Until the customer fits a tool, the tool face of a gantry's vertical carriage, with its threads and dowel holes, must be guarded from knocks and dust. The face is 210 mm long and 155.7 mm wide. From its centre, with z measured back from the face, the carriage's sides carry M4 threads at y ±70, z 8, and widen to 160 mm at a ledge at z 14; the face's long edges have 1.5 mm chamfers. Against each end of the carriage stands the steel yoke of a bellows, 160 mm wide, which reaches forward to z 5. The guard carries no load, moves with the carriage at 0.5 m/s, must not stand out sideways past the 160 mm except for screw heads, and comes off once, at 60 a year.

A shallow channel over the face does the whole job, so this is one piece of 2 mm stainless steel 304, laser-cut, bent twice and passivated. It needs no paint that a knock could chip.

Outside it measures 160 mm, level with the carriage below the ledge. Inside it is 156 mm, which leaves 0.15 mm a side over the 155.7 mm face, enough to push it on by hand. The flanges stop 0.3 mm short of the ledge, so that they cannot hold the plate off the face. The carriage's chamfers are to make room for the inside of the bends, but 1.5 mm falls short of the 2 mm inside radius: the plate would touch their front edges and stand 0.03 mm off the face. So the carriage's designer is asked for 2.5 mm chamfers. Their front edges would lie 75.35 mm from the middle, and the bends begin at 76 mm, so the plate would lie flat on the face. Until the carriage has them, the 0.03 mm gap stays.

Four M4 screws go in from the sides. The front stays plain, with no hole through which dust could reach the tool's threads. The two bellows yokes stand 210 mm apart, as far as the carriage is long. A cover of that length would have no play between them, and one cut slightly long would not go on. So it is 209 mm long, which gives 0.5 mm at each end; the strips of face that this leaves bare have no holes. The model below leaves out the carriage with its chamfers.

The model, in build123d:

```python
"""Front cover. z = 0 lies 23 behind the tool face, and z points forward, out of the face."""

from typing import NamedTuple
from build123d import *

class Module(NamedTuple):
    width: float
    length: float  # between the end plates
    height: float
    end_plate: float
    carriage: float
    travel: float  # between the limit switches
    overrun: float  # from a limit switch to its buffer
    pose: float  # the carriage's middle
    folds: int
    rail_x: float
    seat: float  # height of the rail seats
    rail: float
    block_span: float
    drive_y: float  # pinion or nut from the carriage's middle
    flag_y: float
    switch: tuple  # x and z of the switches' seat
    board: tuple  # middle of the junction board's seat
    lead: float = 0  # height of the switch lead's hole in the end plates
    bias: float = 0  # middle of the travel


SLIDE = Module(width=160, length=570, height=100, end_plate=8, carriage=210, travel=270, overrun=10, pose=145, folds=15, rail_x=48,
               seat=54, rail=510, block_span=140, drive_y=0, flag_y=0, switch=(-34.5, 40), board=(0, -238, 15))
DOWEL_D = 6
DOWEL_PLAY, DOWEL_SLOT_BAND = 1, 0.03  # a dowel's room each way along its slot, and plus or minus on the slot's width
DOWEL_SLOT_W = DOWEL_D + DOWEL_SLOT_BAND  # never tighter than the reamed hole beside it
COVER_T, COVER_SCREWS, COVER_SCREW_Z, COVER_REBATE = 2, (-70, 70), 15, 14
COVER_PLAY = 0.3
COVER_END_PLAY = 0.5  # from each end to the bellows yoke beside it
TOOL_T = 23  # the tool face stands 5 proud of bellows and end plates
RIGHT = (1, 0, 0)
LEFT = (-1, 0, 0)
FRONT = (0, -1, 0)
BOTH = (-1, 1)
THREAD_PITCH = {3: 0.5, 4: 0.7, 5: 0.8, 6: 1, 8: 1.25}
TAP_DRILL = {3: 2.5, 4: 3.3, 5: 4.2, 6: 5, 8: 6.8}
CLEARANCE = {3: 3.4, 4: 4.5, 5: 5.5, 6: 6.6, 8: 9}


class Holes(NamedTuple):
    """Like holes in one face: tapped, reamed or drilled, the last with a counterbore if sink is given."""
    kind: str
    d: float
    side: tuple
    points: list
    depth: float
    through: bool = True
    sink: float = 0
    sink_d: float = 0
    slot: tuple = ()  # middle of the dowel slot that goes with a reamed hole

    @property
    def pilot_depth(self):
        return self.depth if self.through or self.kind == "drill" else self.depth + (3 * THREAD_PITCH[self.d] if self.kind == "tap" else 1)

    @property
    def pilot_d(self):
        return TAP_DRILL[self.d] if self.kind == "tap" else round(self.d - 0.2, 1)


def plain(d, side, points, depth, through=True):
    return Holes("drill", d, side, points, depth, through)


def clear(size, side, points, depth):
    return plain(CLEARANCE[size], side, points, depth)


def drill(*groups):
    for g in groups:
        with Locations(*[Plane(p, z_dir=g.side).location for p in g.points]):
            if g.sink:
                CounterBoreHole(g.d / 2, g.sink_d / 2, g.sink, g.depth)
            else:
                Hole(g.d / 2, g.depth)
            if g.kind != "drill" and not g.through:
                Hole(g.pilot_d / 2, g.pilot_depth)
        if g.slot:
            with BuildSketch(Plane(g.slot, x_dir=Vector(g.slot) - Vector(g.points[0]), z_dir=g.side)) as slot:
                SlotCenterToCenter(2 * DOWEL_PLAY, DOWEL_SLOT_W)
            extrude(slot.sketch, -g.depth, mode=Mode.SUBTRACT)


def area(points, mode=Mode.ADD):
    turn = sum(a[0] * b[1] - a[1] * b[0] for a, b in zip(points, [*points[1:], points[0]]))
    Polygon(*(points if turn > 0 else points[::-1]), align=None, mode=mode)


def symmetric(half):
    return [*half, *[(-x, y) for x, y in reversed(half)]]


def corner(sketch, point):
    return sketch.vertices().sort_by_distance((*point, 0))[0]


def run_along_y(section, length, mode=Mode.ADD):
    extrude(Plane.XZ.offset(-length / 2) * section, length, dir=FRONT, mode=mode)


class Folded(NamedTuple):
    """A sheet piece: its middle line in x and z, with square bends of one thickness' radius, its length along y, and its holes."""
    line: list
    t: float
    length: float
    holes: dict


def folded_section(sheet):
    line = [Vector(*p) for p in sheet.line]
    ways = [(b - a).normalized() for a, b in zip(line, line[1:])]
    lefts = [Vector(-w.Y, w.X) * sheet.t / 2 for w in ways]
    shifts = [lefts[0], *[a + b for a, b in zip(lefts, lefts[1:])], lefts[-1]]
    sides = {s: [tuple(p + shift * s)[:2] for p, shift in zip(line, shifts)] for s in BOTH}
    with BuildSketch() as section:
        area(sides[-1] + sides[1][::-1])
        for i, (a, b) in enumerate(zip(ways, ways[1:]), 1):
            inside = 1 if a.cross(b).Z > 0 else -1
            fillet(corner(section, sides[inside][i]), sheet.t)
            fillet(corner(section, sides[-inside][i]), 2 * sheet.t)
    return section.sketch


COVER = Folded(symmetric([((SLIDE.width - COVER_T) / 2, z) for z in (TOOL_T - COVER_REBATE + COVER_PLAY, TOOL_T + COVER_T / 2)]), COVER_T, SLIDE.carriage - 2 * COVER_END_PLAY,
               {s: clear(4, side, [(s * SLIDE.width / 2, y, COVER_SCREW_Z) for y in COVER_SCREWS], COVER_T) for s, side in zip(BOTH, (LEFT, RIGHT))})
sheet = COVER

with BuildPart() as p:
    run_along_y(folded_section(sheet), sheet.length)
    drill(*sheet.holes.values())

result = p.part
```
